We need the elastic stop that ends a prosthetic ankle's toes-up motion. The datum is the axis of the ankle's half-round seat, radius 13. The hinge lies 5 mm above it.

The pad lies ahead of the seat and continues its curve. Below is a wooden keel, which can be drilled to suit: its top is 5.5 mm below the datum at 13 mm ahead, and 10.8 below at 46 ahead. Above is a steel lip that reaches 39.5 mm ahead. At rest its underside is 1.1 mm above the datum at 13 mm ahead, and falls 4 degrees toward the toes. It rocks down by up to 6 degrees.

At full load the lip presses with 4.1 kN, about 29 mm ahead of the hinge. First contact must be soft and quiet, with no gap at rest. Foam is poured round the pad afterwards. Room: 56 mm wide, to 50 mm ahead. Wet use. 6,000 a year, for left and right feet.

The lip's edge sinks 39.5 × sin 6° = 4.1 mm, and less nearer the hinge. The pad therefore thickens from 5.5 mm at the seat to 8.5 at its front, so the deepest squeeze meets the most material. It is solid TPU of 85 Shore A. Whether it holds the load at 6 degrees is to be tested.

Twelve domed studs, 4 mm across and 1.4 high, stand on the ramp in two arcs. The lip rests up to 0.3 mm into eleven of them, which closes the gap; the crown of the foremost, 40 mm ahead, lies just past the lip's rounded edge. The eleven flatten first, before the ramp takes the load.

Injection moulding suits the studs and the half-oval outline, 52 mm wide. The mould parts at the sloping underside, and the edge has 2 degrees of draft. Two 4.1 mm pegs, 5 long with chamfered tips, press into 4 mm holes in the keel and hold the pad while the foam is poured.

CAD program (CadQuery, mm):

```python
"""Front pad. The toes-up stop: solid polyurethane of 85 Shore A in the foot's colour, pegged to the keel and foamed in. It is meant to give 120 N m at 5 to 6 degrees.

y runs from the back of the heel to the toes, and z up from under the ball; the axis of the half-round seat is at y 76, z 52."""

import math
import cadquery as cq

AXIS_Y = 76
TROUGH_R = 13
TROUGH_Z = 52
RAMP_ANGLE = 4
STUD_D, STUD_HIGH = 4, 1.4
STUD_ARCS = [(17, 18, 23, 7, 72), (20.5, 10.5, 12.5, 5, 80)]  # middle ahead of the axis, half width, reach, count, degrees to each side
PAD_Y, PAD_T, PAD_W, PAD_DRAFT = (AXIS_Y + TROUGH_R, 122), (5.5, 8.5), 52, 2  # thickest in front, where it is squeezed most
PEG_D, PEG_L, PEG_PRESS, PEG_CHAMFER = 4, 5, 0.1, 0.5
PEGS = [(-15, 96), (15, 96)]


def tan(degrees):
    return math.tan(math.radians(degrees))


def ramp_z(y):
    return TROUGH_Z - (y - AXIS_Y - TROUGH_R) * tan(RAMP_ANGLE)


def pad_z(y):
    """The underside of the front pad, which is the top of the keel."""
    share = (y - PAD_Y[0]) / (PAD_Y[1] - PAD_Y[0])
    return ramp_z(y) - PAD_T[0] - (PAD_T[1] - PAD_T[0]) * share


def studs():
    """Two arcs of studs on the ramp."""
    for middle, half, reach, count, spread in STUD_ARCS:
        for k in range(count):
            angle = math.radians(spread * (2 * k / (count - 1) - 1))
            yield half * math.sin(angle), AXIS_Y + middle + reach * math.cos(angle)


def pad_blank():
    """The pad without studs and pegs, a little larger than the floor left open for the ankle, so that the foam laps over its edge."""
    back, front, low = PAD_Y[0] - TROUGH_R, PAD_Y[1] + TROUGH_R, pad_z(PAD_Y[1] + TROUGH_R)
    high = TROUGH_Z + 1 - low
    draft = high * tan(PAD_DRAFT)
    length = PAD_Y[1] - PAD_Y[0]
    outline = (
        cq.Workplane("XY", origin=(0, PAD_Y[0], low))
        .ellipse(PAD_W / 2, length, rotation_angle=180)
        .workplane(offset=high)
        .ellipse(PAD_W / 2 - draft, length - draft, rotation_angle=180)
        .loft()
    )
    trough = cq.Workplane("YZ").center(AXIS_Y, TROUGH_Z).circle(TROUGH_R).extrude(PAD_W + 1, both=True)
    profile = (
        cq.Workplane("YZ")
        .polyline([(back, pad_z(back)), (front, low), (front, ramp_z(front)), (back, ramp_z(back))])
        .close()
        .extrude(PAD_W, both=True)
        .cut(trough)
    )
    return outline.intersect(profile)


def studded_pad():
    pad, ball = pad_blank(), (STUD_D**2 / 4 + STUD_HIGH**2) / (2 * STUD_HIGH)
    stud = cq.Workplane("XY").sphere(ball).rotate((0, 0, 0), (0, 1, 0), 90)
    for x, y in studs():
        pad = pad.union(stud.translate((x, y, ramp_z(y) + STUD_HIGH - ball)))
    return pad


pad = studded_pad()
peg = cq.Workplane("XY").circle((PEG_D + PEG_PRESS) / 2).extrude(PEG_L + 1).faces("<Z").edges().chamfer(PEG_CHAMFER)
for x, y in PEGS:
    pad = pad.union(peg.translate((x, y, pad_z(y) - PEG_L)))

result = pad
```
